The left leg of a mill's gantry. Positions are rearward and up from the cross screw's axis, in mm.

Inside: two beams, 30 deep and 60 high, at (39, ±60), M5 ports on 22 x 47, 4 mm dowels at 28, 17 below and 14 above each centre; bearing blocks at (−27, −256) and (−117, −256), M5 30 apart along, 32 up; a 136 x 20 crossmember at (−72, −299), M5 at −132, −80, −64, −12, dowels at (−9, −293) and (−124, −293); M6 buffers at (−26, ±32).

Outside: a bearing housing on the axis, spigot 33.97, M4 on 30 square; clamps for 16 mm shafts passing at (−1, ±60), M5 20 each side.

Dowel spacing may be 0.5 out. Cutting pushes the head sideways with 50 N; keep that under 0.1 mm. 120 a year.

Sideways stiffness sets the thickness. The plate works as a leg 196 mm long between the blocks and the lower beam, 140 mm wide and stiffly held at both ends. In 9.53 mm aluminium, 50 N moves it 50 x 196³ / (12 x 69,000 x 10,100) = 0.045 mm. At 6.35 mm it would be 0.15 mm.

The beams lie well behind the blocks, so the plate leans back 24 degrees between a 140 mm foot and a 102 mm head. 6061 plate is laser-cut to that outline. All the holes and dowel slots are then milled in one set-up, which keeps beams, blocks and screw bore true to each other. In each dowel pair one gets a reamed hole and the other a slot pointing at it. The rail shafts pass through with 0.5 mm to spare, as their clamps hold them. The rim is chamfered 0.5 mm on both faces.

The part in CadQuery (millimetres):

```python
"""Left side plate."""

import math
import cadquery as cq

PLATE = 9.53  # 3/8 inch aluminium plate
LEAD_IN, EDGE_BREAK = 0.5, 0.3
PLATE_BREAK = 0.5  # on the laser-cut rims of the end and side plates
CLEAR = {3: 3.4, 4: 4.5, 5: 5.5, 6: 6.6, 8: 9}
DOWEL_D = 4
DOWEL_HOLE = 7
DOWEL_SLOT = 5  # length of the slot, 4 H7 wide, for the second dowel of a pair
SHAFT_D = 16
RAIL_H = 25
BLOCK_PITCH = (32, 30)
CLAMP_PITCH = 40
BEAM = (60, 30)
BEAM_PORTS = (47, 22)
BEAM_DOWELS = [(17, 11), (-14, 11)]
FLOAT_SPIGOT = (34, 8)
FLOAT_PITCH = 30
Y_SHAFT_Z = 268
GANTRY_X, FOOT_W, FOOT_Z, Y_BLOCK_SPAN = -41, 140, 215, 90
LEAN, KNEE_Z, HEAD_FRONT, HEAD_REAR, HEAD_TOP, HEAD_BEVEL = 24, 300, -12, 90, 618, 32
X_SHAFT_X, X_SCREW_X, X_SCREW_Z, X_SHAFT_SPAN = 30, 31, 524, 120
BEAM_X = X_SHAFT_X + RAIL_H + BEAM[1] / 2
CROSS_Z = 225
CROSS_SCREWS = (-60, -8, 8, 60)
CROSS_DOWELS = [(63, 6), (-52, 6)]


def grid(dx, dy, x=0, y=0):
    """The corners of a rectangle about (x, y); two points if one side is 0."""
    return list(dict.fromkeys((x + i * dx / 2, y + j * dy / 2) for i, j in ((-1, -1), (1, -1), (1, 1), (-1, 1))))


def dowel_hole():
    """The room of a dowel hole, under z = 0, with its lead-in and the drill's point."""
    r = DOWEL_D / 2
    return (
        cq.Workplane("XZ")
        .polyline([(0, 0), (r + EDGE_BREAK, 0), (r, -EDGE_BREAK), (r, -DOWEL_HOLE), (0, -DOWEL_HOLE - 0.6 * r)])
        .close()
        .revolve(360, (0, 0), (0, 1))
    )


def dowel_slot(angle):
    """The room of a slot at an angle to X, under z = 0, with its lead-in."""
    plane = cq.Plane.named("XY", origin=(0, 0, -EDGE_BREAK))
    room = cq.Workplane(plane).slot2D(DOWEL_SLOT, DOWEL_D, angle).extrude(EDGE_BREAK - DOWEL_HOLE)
    lead_in = cq.Workplane(plane).slot2D(DOWEL_SLOT, DOWEL_D, angle).extrude(EDGE_BREAK, taper=-45)
    return room.union(lead_in)


FLOAT_SCREWS = grid(FLOAT_PITCH, FLOAT_PITCH)


def on_side(points):
    """From the product's x and z to a side plate, whose origin is the X screw's axis."""
    return [(x - X_SCREW_X, z - X_SCREW_Z, *rest) for x, z, *rest in points]


FOOT_FRONT, FOOT_REAR = GANTRY_X - FOOT_W / 2, GANTRY_X + FOOT_W / 2
RISE = 1 / math.tan(math.radians(LEAN))
SIDE_OUTLINE = on_side([(FOOT_FRONT, FOOT_Z, 4), (FOOT_REAR, FOOT_Z, 4), (FOOT_REAR, KNEE_Z, 10), (HEAD_REAR, KNEE_Z + (HEAD_REAR - FOOT_REAR) * RISE, 10),
                        (HEAD_REAR, HEAD_TOP, 9), (HEAD_FRONT + HEAD_BEVEL, HEAD_TOP, 10), (HEAD_FRONT, HEAD_TOP - HEAD_BEVEL, 10),
                        (HEAD_FRONT, KNEE_Z + (HEAD_FRONT - FOOT_FRONT) * RISE, 10), (FOOT_FRONT, KNEE_Z, 10)])
X_SHAFT_ZS = (X_SCREW_Z - X_SHAFT_SPAN / 2, X_SCREW_Z + X_SHAFT_SPAN / 2)
Y_BLOCK_XS = (GANTRY_X + Y_BLOCK_SPAN / 2, GANTRY_X - Y_BLOCK_SPAN / 2)
SIDE_SHAFTS = on_side([(X_SHAFT_X, z) for z in X_SHAFT_ZS])
SIDE_BEAM_SCREWS = on_side([p for z in X_SHAFT_ZS for p in grid(*BEAM_PORTS[::-1], BEAM_X, z)])
SIDE_FOOT_SCREWS = on_side([p for x in Y_BLOCK_XS for p in grid(*BLOCK_PITCH[::-1], x, Y_SHAFT_Z)] + [(GANTRY_X + d, CROSS_Z) for d in CROSS_SCREWS])
SIDE_BEAM_DOWELS = [on_side([(BEAM_X - v, z - u) for u, v in BEAM_DOWELS]) for z in X_SHAFT_ZS]
SIDE_CROSS_DOWELS = on_side([(GANTRY_X + u, CROSS_Z + v) for u, v in CROSS_DOWELS])
SIDE_BUFFERS = on_side(grid(0, 64, 5, X_SCREW_Z))
SIDE_CLAMP_SCREWS = [p for centre in SIDE_SHAFTS for p in grid(CLAMP_PITCH, 0, *centre)]

piece = cq.Workplane("XY").polyline([c[:2] for c in SIDE_OUTLINE]).close().extrude(PLATE)
for x, y, radius in SIDE_OUTLINE:
    piece = piece.edges("|Z").edges(cq.selectors.NearestToPointSelector((x, y, PLATE / 2))).fillet(radius)
piece = piece.faces("|Z").edges().chamfer(PLATE_BREAK)

piece = (
    piece.faces(">Z").workplane(origin=(0, 0, 0))
    # shafts
    .pushPoints(SIDE_SHAFTS).hole(SHAFT_D + 0.5)
    # beam, block and crossmember screws
    .pushPoints(SIDE_BEAM_SCREWS + SIDE_FOOT_SCREWS).hole(CLEAR[5])
    # clamp screws
    .pushPoints(SIDE_CLAMP_SCREWS).hole(5)
    # buffers
    .pushPoints(SIDE_BUFFERS).hole(6)
    # floating housing and its screws
    .pushPoints([(0, 0)]).cskHole(FLOAT_SPIGOT[0], FLOAT_SPIGOT[0] + 2 * LEAD_IN, 90)
    .pushPoints(FLOAT_SCREWS).hole(4)
)

# A hole takes the first dowel of each pair, and a slot that points at it the second, so that their distance may scatter.
for (first, second), angle in [(pair, 90) for pair in SIDE_BEAM_DOWELS] + [(SIDE_CROSS_DOWELS, 0)]:
    piece = piece.cut(dowel_hole().translate((*first, PLATE)))
    piece = piece.cut(dowel_slot(angle).translate((*second, PLATE)))

result = piece
```
